A short shaft in the robot's wrist runs in two 608 bearings (8 × 22 × 7 mm) whose facing sides are 25 mm apart. Something has to hold the inner rings at that distance.

The shaft is 8 mm between them. The inner rings' shoulders are about 12 mm across; outside that come the seals, which stand still while your part turns at up to 550 rpm. The sleeve round the shaft has a 16 mm bore, set 0.2 mm off the shaft's centre. A bevel gear at one end pushes the whole stack together with up to 150 N. The outer rings stand against shoulders that are also 25 mm apart, so a wrong length loads the bearings sideways. Grease may get in. 400 a year.

This is a distance ring, and its length and square ends are what count. It is turned and drilled from C45 bar and cut to 25 mm.

The bore is 8.2 mm, so it slides over the shaft without steering it. The outside is 11.4 mm: below the 12 mm shoulders, so it touches only the inner rings and never the standing seals. It clears the offset sleeve by (16 − 11.4)/2 − 0.2 = 2.1 mm.

Both ends are chamfered 0.5 mm, inside and out. A flat land from 9.2 to 10.4 mm remains, which is 18 mm². The gear's 150 N presses on it with 8 MPa, far too little to mark steel, so the length stays as cut. A plastic ring would creep, and would swell with heat and load the bearings sideways.

CAD program (build123d, mm):

```python
"""J6 pinion spacer."""

import math
from typing import NamedTuple
from build123d import *

PITCH = {3: 0.5, 4: 0.7, 5: 0.8, 6: 1, 8: 1.25, 10: 1.5, 12: 1.75, 14: 1.5}  # ISO 261 coarse threads, but a fine one for M14
TAP_DRILL = {3: 2.5, 4: 3.3, 5: 4.2, 6: 5, 8: 6.8, 10: 8.5, 12: 10.2, 14: 12.5}
STOCK = 3  # machining stock on castings
LEAD_IN = 0.6  # chamfer at the mouth of a seat
EDGE = 0.5  # chamfer on turned corners
RIM_ONLY = 250  # above this opening, a round face is cut as a ring


class Bore(NamedTuple):
    """A round seat from its mouth at level; cored is the diameter that is already open."""
    way: str
    level: float
    d: float
    depth: float
    at: tuple = (0, 0)
    cored: float = 0
    fit: bool = False


class Flat(NamedTuple):
    """A face cut down to level inside an outline. Band: only a rim so wide has metal. Free: nothing stands round it."""
    way: str
    level: float
    outline: list
    stock: float = STOCK
    band: float = 0
    free: bool = False


class Turned(NamedTuple):
    """A piece of revolution about Z: its outside and its bore as (diameter, z), from the lower end up."""
    outside: list
    inside: list = []


def polar(r, angle, at=(0, 0)):
    return at[0] + r * math.cos(math.radians(angle)), at[1] + r * math.sin(math.radians(angle))


def arcs(outline):
    """Each circle of an outline with the points where the outline comes onto it and leaves it."""
    normals = []
    for a, b in zip(outline, outline[1:] + outline[:1]):
        lean = max(-1, min(1, (a[2] - b[2]) / math.dist(a[:2], b[:2])))
        lean = round(lean) if abs(lean) > 1 - 1e-10 else lean
        normals.append(math.degrees(math.atan2(b[1] - a[1], b[0] - a[0]) - math.acos(lean)))
    spans = []
    for circle, come, go in zip(outline, normals[-1:] + normals[:-1], normals):
        sweep = (go - come) % 360 if circle[2] > 0 else -((come - go) % 360)
        spans.append((circle, *(polar(circle[2], come + sweep * share, circle) for share in (0, 0.5, 1))))
    return spans


def steps(*runs, bore=False):
    """A turned outline from (diameter, from, to) runs, lowest first, with a chamfer on each corner that stands out."""
    side, points = -1 if bore else 1, []
    for k, (d, low, high) in enumerate(runs):
        below = side * (d - runs[k - 1][0]) if k else 9
        above = side * (d - runs[k + 1][0]) if k + 1 < len(runs) else 9
        first, last = (min(EDGE, rise / 2) for rise in (below, above))
        points += [(d - 2 * side * first, low), (d, low + first)] if below > 0 else [(d, low)]
        points += [(d, high - last), (d - 2 * side * last, high)] if above > 0 else [(d, high)]
    return [p for k, p in enumerate(points) if not k or math.dist(p, points[k - 1]) > 1e-6]


def bored(*runs):
    return steps(*runs, bore=True)


PINION_BEARING, PINION_BEARINGS_X = (8, 22, 7), (-56, -24)  # 608


def tip_d(gear):
    return gear.module * (gear.teeth + 2 + 2 * gear.shift)


SPACER_L = PINION_BEARINGS_X[1] - PINION_BEARINGS_X[0] - PINION_BEARING[2]
PINION_SPACER = Turned(steps((11.4, 0, SPACER_L)), bored((8.2, 0, SPACER_L)))
AXES = {"X": Vector(1, 0, 0), "Y": Vector(0, 1, 0), "Z": Vector(0, 0, 1)}
ADD = Mode.ADD
CUT = Mode.SUBTRACT


def towards(way):
    return AXES[way[1]] * int(way[0] + "1")


def point(axis, level, spot=(0, 0)):
    u, v = spot[:2]
    return {"X": Vector(level, u, v), "Y": Vector(u, level, v), "Z": Vector(u, v, level)}[axis]


def seat(way, level, spot=(0, 0), turn=0):
    """The place of a piece whose own Z points that way."""
    return Plane(point(way[1], level, spot), AXES["Y" if way[1] == "X" else "X"], towards(way)).location * Rot(0, 0, turn)


def sketch(axis, level, outline):
    """The face inside an outline of arcs and tangents."""
    if len(outline) == 1:
        return Face(Wire.make_circle(outline[0][2], Plane(point(axis, level, outline[0]), z_dir=AXES[axis])))
    spans, edges = arcs(outline), []
    for (_, *on), (_, onward, _, _) in zip(spans, spans[1:] + spans[:1]):
        if math.dist(on[0], on[2]) > 1e-5:
            edges.append(Edge.make_three_point_arc(*(point(axis, level, p) for p in on)))
        if math.dist(on[2], onward) > 1e-5:
            edges.append(Edge.make_line(point(axis, level, on[2]), point(axis, level, onward)))
    return Face(Wire(edges))


def slab(axis, outline, start, end, mode=ADD):
    extrude(sketch(axis, start, outline), abs(end - start), AXES[axis] * math.copysign(1, end - start), mode=mode)


def spun(axis, profile, at=(0, 0), mode=ADD):
    """Revolves a closed profile of (diameter, level) or (diameter, level, radius of that corner) about an axis through at."""
    spots = [point(axis, p[1], (at[0], at[1] + p[0] / 2) if axis == "X" else (at[0] + p[0] / 2, at[1])) for p in profile]
    face = Face(Wire.make_polygon(spots))
    for spot, p in zip(spots, profile):
        if len(p) > 2:
            face = face.fillet_2d(p[2], [face.vertices().sort_by_distance(spot)[0]])
    revolve(face, Axis(point(axis, 0, at), AXES[axis]), mode=mode)


def turned(shape):
    ends = [(0, shape.outside[0][1]), (0, shape.outside[-1][1])]
    spun("Z", shape.outside + (shape.inside or ends)[::-1])


def hole_profile(holes):
    """Half the section of one hole, as (diameter, depth)."""
    top, d = -holes.over - 0.01, holes.d
    mouth = [(holes.sink[0], top), (holes.sink[0], holes.sink[1]), (d, holes.sink[1])] if holes.sink else [(d, top)]
    end = holes.depth + 0.01 * ("through" in holes.kind)
    if holes.kind == "tap":
        return [(0, top), *mouth, (d, end), (TAP_DRILL[d], end), (TAP_DRILL[d], end + 2 * PITCH[d]), (0, end + 2 * PITCH[d] + 0.18 * TAP_DRILL[d])]
    return [(0, top), *mouth, (d, end), (0, end)]


def machine(*sides):
    """Cuts the faces, seats and holes of each side."""
    for feature in [feature for side in sides for feature in side.values()]:
        axis, out = feature.way[1], int(feature.way[0] + "1")
        if isinstance(feature, Flat):
            slab(axis, feature.outline, feature.level, feature.level + out * (feature.stock + 0.5), CUT)
        elif isinstance(feature, Bore):
            top, floor, d = feature.level + out * 0.01, feature.level - out * feature.depth, feature.d
            mouth = [(d + 2 * LEAD_IN + 0.02, top), (d, feature.level - out * LEAD_IN)] if feature.fit else [(d, top)]
            hollow = feature.cored if feature.cored > RIM_ONLY else 0
            spun(axis, [(hollow, top), *mouth, (d, floor), (hollow, floor)], feature.at, CUT)
        else:
            drill = Solid.revolve(Face(Wire.make_polygon([(d / 2, 0, -depth) for d, depth in hole_profile(feature)])), 360, Axis.Z)
            with Locations(*[seat(feature.way, feature.level, spot) for spot in feature.spots]):
                add(drill, mode=CUT)


def flank_angle(gear, r, teeth=None):
    """Half the angle that a tooth takes up at radius r, in degrees: a 20 degree involute."""
    teeth, pressure = teeth or gear.teeth, math.radians(20)
    roll = math.acos(min(1, gear.module * teeth / 2 * math.cos(pressure) / r))
    half = (math.pi / 2 + 2 * gear.shift * math.tan(pressure) - gear.backlash / gear.module) / teeth
    return math.degrees(half + math.tan(pressure) - pressure - math.tan(roll) + roll)


def cut_teeth(gear):
    tip = tip_d(gear) / 2
    root = tip - 2.25 * gear.module
    start = max(root + 0.3 * gear.module, gear.module * gear.teeth / 2 * math.cos(math.radians(20)))
    radii = [start + (tip + 0.05 - start) * share for share in (0, 0.15, 0.4, 0.7, 1)]
    flank = [polar(r, flank_angle(gear, r) - 180 / gear.teeth) for r in radii]
    foot = polar(root, (flank_angle(gear, start) - 180 / gear.teeth) * 0.6)
    with BuildSketch() as gap:
        with BuildLine():
            for side in (1, -1):
                Spline([(x, side * y) for x, y in flank])
            Polyline(flank[0], foot, (foot[0], -foot[1]), (flank[0][0], -flank[0][1]))
            Polyline(flank[-1], (tip + 0.5, 0), (flank[-1][0], -flank[-1][1]))
        make_face()
    gaps = [Pos(0, 0, gear.low) * Rot(0, 0, (k + 0.5) * 360 / gear.teeth) * gap.face() for k in range(gear.teeth)]
    extrude(gaps, gear.high - gear.low, (0, 0, 1), mode=CUT)


def cut_keyway(width, to, low, high):
    with Locations((to / 2, 0, (low + high) / 2)):
        Box(to, width, high - low, mode=CUT)


def turned_piece(shape, *sides, gear=None, keyway=None):
    with BuildPart() as piece:
        turned(shape)
        machine(*sides)
        if keyway:
            cut_keyway(*keyway, shape.outside[0][1], shape.outside[-1][1])
        if gear:
            cut_teeth(gear)
    return piece.part


result = turned_piece(PINION_SPACER)
```
